The elevator of a tiny aircraft turns with its hinge rod. A horn on that rod takes the pull and push of a wire. The datum is the hinge axis on the aircraft's centre plane.

- Rod: 0.8 mm carbon, to which the horn must be fast.
- Free length on the rod: from 5.4 mm out, where the wire's side of the horn has to lie, to 8.0 mm, where the elevator's film starts.
- Ahead of the rod: the stabiliser's fixed rod, also 0.8 mm and parallel to it, 1.6 mm from axis to axis.
- Wire: a 0.4 mm leg, parallel to the rod. Its straight part, 2.1 mm long, also takes a 1.0 mm sleeve.
- Driving end: an arm of 6.6 mm radius with 0.3 mN m, which may turn 20° each way.
- The elevator needs ±20° and at least 0.2 mN m.
- The horn points up at neutral.
- 20 a year.

The radius is a trade between throw and torque. Over 6.6 mm the arm would have to turn more than 20°. Under 0.2 × 6.6 / 0.3 = 4.4 mm the elevator gets too little torque. At 5.8 mm the arm turns 17.5° and the elevator gets 0.26 mN m.

The force is only 0.045 N, so nylon is strong enough, and milling makes 20 a year without a mould. The blade is 0.8 mm thick, which leaves the wire's leg long enough for its sleeve, and 1.6 mm wide round a 0.45 mm hole.

So thin a blade would sit crooked on the rod and have little glue. A hub, 1.9 mm across, therefore makes the bore 1.9 mm long. It grows away from the wire, from 5.4 to 7.3 mm out, and stops 0.7 mm short of the film. It clears the fixed rod ahead by 1.6 - 0.4 - 0.95 = 0.25 mm, so it can't be much thicker. The bore is 0.85 mm, which leaves 0.05 mm for glue.

The model, in FreeCAD:

```python
"""Elevator horn. The origin is on the hinge axis, 5.4 mm out from the centre plane; x points up and z outward."""

from math import sqrt

import FreeCAD as App
import Part
from FreeCAD import Vector

PLAY = 0.05  # machined pieces: end play, and on the diameter running clearance or glue gap
TAIL_ROD_D = 0.8
FRAME_FILLET = 1.1
LEVER_W = 1.6
LEVER_T = 0.8
WIRE_HOLE = 0.45
ELEVATOR_HORN, HORN_HUB_D, HORN_HUB = 5.8, 1.9, 1.9


def horn_outline(arm):
    """The lever with its fillets to the hub, closed by a chord inside the hub."""
    hub_r, half_w = HORN_HUB_D / 2, LEVER_W / 2

    # each fillet touches the hub circle and one side of the lever
    y = half_w + FRAME_FILLET
    centre = Vector(sqrt((hub_r + FRAME_FILLET) ** 2 - y**2), y, 0)
    on_hub = centre * (hub_r / (hub_r + FRAME_FILLET))
    on_side = Vector(centre.x, half_w, 0)
    towards_corner = (on_hub + on_side) * 0.5 - centre
    middle = centre + towards_corner * (FRAME_FILLET / towards_corner.Length)

    def below(p):
        return Vector(p.x, -p.y, 0)

    end_top, end_bottom = Vector(arm, half_w, 0), Vector(arm, -half_w, 0)
    edges = [
        Part.Arc(on_hub, middle, on_side).toShape(),
        Part.LineSegment(on_side, end_top).toShape(),
        Part.Arc(end_top, Vector(arm + half_w, 0, 0), end_bottom).toShape(),
        Part.LineSegment(end_bottom, below(on_side)).toShape(),
        Part.Arc(below(on_side), below(middle), below(on_hub)).toShape(),
        Part.LineSegment(below(on_hub), on_hub).toShape(),
    ]
    return Part.Face(Part.Wire(edges))


arm = ELEVATOR_HORN

lever = horn_outline(arm).extrude(Vector(0, 0, LEVER_T))
hub = Part.makeCylinder(HORN_HUB_D / 2, HORN_HUB)
part = hub.fuse(lever).removeSplitter()

rod_hole = Part.makeCylinder((TAIL_ROD_D + PLAY) / 2, HORN_HUB + 2, Vector(0, 0, -1))
wire_hole = Part.makeCylinder(WIRE_HOLE / 2, LEVER_T + 2, Vector(arm, 0, -1))

result = part.cut(rod_hole).cut(wire_hole)
Part.show(result)
```
